- Seals the canopy of a small aircraft to the flat deck under it, against rain from above.
- Deck outline, from its centre: 180 mm across x, 296 along y. Each corner is cut off by a straight edge that takes 36.6 mm from the short side and 51.3 from the long one.
- The canopy's rim follows that outline with a 2 mm wall. Hard feet hold it 2 mm above the deck.
- Screw heads on the deck begin 4.1 mm in from the edge, and must stay free.
- The canopy comes off for service, so the seal should stay on the deck.
- Needed: 100 a year.

The feet fix the working height at 2 mm, so the seal has to be soft and thicker than that. Foam 3 mm thick is squeezed by a third, which takes up the unevenness of a light cover without bowing it between its screws. It must be a soft closed-cell foam, such as EPDM: open cells, squeezed by only a third, would soak up the rain and let it through.

The ring is 3 mm wide. That covers the 2 mm rim with 1 mm to spare on the inside, and stays 1.1 mm clear of the screw heads. Its outer edge is the deck's own outline, so it can be laid on by eye and glued down.

It is cut by laser from sheet in one closed ring. Strip would be cheaper in material, but would leave a joint to leak at one of the eight corners. A hundred a year do not pay for a cutting die.

CAD program (OpenSCAD, mm):

```openscad
// Gasket.

$fn = 96;

MOTOR_X = 488;
MOTOR_Y = 429;
ARM_ANGLE = 35.5;  // from the cross axis
ARM_L = 516;       // root shoulder to rotor axis
HALF_W = 90;
HALF_L = 148;
CORNER_BACK = 1;   // the plates end CORNER_BACK behind each root's shoulder
GASKET_T = 3;
GASKET_W = 3;

// The eight-sided outline of plates, gasket and canopy.
module plan() {
    difference() {
        square([2 * HALF_W, 2 * HALF_L], center = true);
        for (i = [-1, 1], j = [-1, 1])
            translate([i * MOTOR_X, j * MOTOR_Y])
                rotate(90 * (1 - i) + i * j * ARM_ANGLE)
                    translate([-ARM_L - CORNER_BACK, -HALF_W])
                        square([HALF_W, 2 * HALF_W]);
    }
}

linear_extrude(height = GASKET_T)
    difference() {
        plan();
        offset(delta = -GASKET_W) plan();
    }
```
